- Visible face of the key lock on a white window winder: covers the rough end of the cast plug, turns with it and takes the key's scratches.
- Measured along the lock's axis from the housing's face, outward positive.
- Plug head: 15.7 mm across, front at +0.2 with a 0.8 mm rounded edge, full width back to -0.9, then narrowing to 15.1 mm at -1.7. On one side, in line with the keyhole's length, a stop lug 6.5 mm wide stands 7.7 mm from the axis, and so out of the narrowing part from -1.3 back. The cap must stay on it for good.
- Housing hole round it: 17 mm.
- Key: blade 2 × 6 mm, with a shoulder 11 mm wide, its corners rounded by 1 mm, that has to stop against this face.
- Wet hands, condensation and cleaning agents; no load beyond the push of the key.
- 60,000 a year.

A thin drawn cup suits a face that must look clean and wear well. It is 304 stainless, 0.4 mm thick, blackened so that the lock shows on the white body.

Over the 15.7 mm head this gives 16.5 mm outside, with 0.25 mm all round in the housing's hole. The front stands 0.6 mm proud. The edge is rounded to 1.2 mm outside, which follows the head's 0.8 mm.

The skirt runs back to -1.7. Its last 0.8 mm is rolled inward by 0.3 mm behind the head's full width, and this holds the cap without glue or screws. Over the plug's stop lug there is room for only 0.15 mm, and the rim as drawn cuts 0.15 mm into the lug. The roller must be sprung, so that the rim rides over the lug; there it still grips by 0.15 mm.

The keyhole is 3 × 7 mm. It passes the 2 × 6 mm blade freely and leaves the guiding to the plug, and the 11 mm shoulder cannot enter. But between its rounded corners the shoulder is flat over only 9 mm, so on a 9 mm keyhole it would land on the edges of the ends and not on the face. The 7 mm length leaves the blade 0.5 mm at each end and gives the shoulder 1 mm of face at each end. It is pierced after drawing, so the draw does not distort it.

CAD program (CadQuery, mm):

```python
"""Lock cap. Its rim is rolled in behind the plug's head; it is drawn round, without its rise over the plug's stop lug."""

import cadquery as cq

LOCK_D = 16.5
LOCK_CAP_T = 0.4
LOCK_PROUD = 0.6
KEYHOLE = (3, 7)  # the key's shoulder, flat over 9 mm, stops on the face beyond its ends
CRIMP, CRIMP_AT = 0.3, 0.9
PLUG_HEAD = 2

r, t, skirt = LOCK_D / 2, LOCK_CAP_T, 0.3 - PLUG_HEAD
inner = 0.8
outer = inner + t

cap = (
    cq.Workplane("XZ")
    .moveTo(0, LOCK_PROUD)
    .lineTo(r - outer, LOCK_PROUD)
    .tangentArcPoint((r, LOCK_PROUD - outer), relative=False)
    .lineTo(r, -CRIMP_AT)
    .lineTo(r - CRIMP, skirt)
    .lineTo(r - t - CRIMP, skirt)
    .lineTo(r - t, -CRIMP_AT)
    .lineTo(r - t, LOCK_PROUD - t - inner)
    .tangentArcPoint((r - t - inner, LOCK_PROUD - t), relative=False)
    .lineTo(0, LOCK_PROUD - t)
    .close()
    .revolve(360, (0, 0), (0, 1))
)

keyhole = cq.Workplane("XY").box(*KEYHOLE, 1, centered=(True, True, False)).edges("|Z").fillet(0.4)

result = cap.cut(keyhole)
```
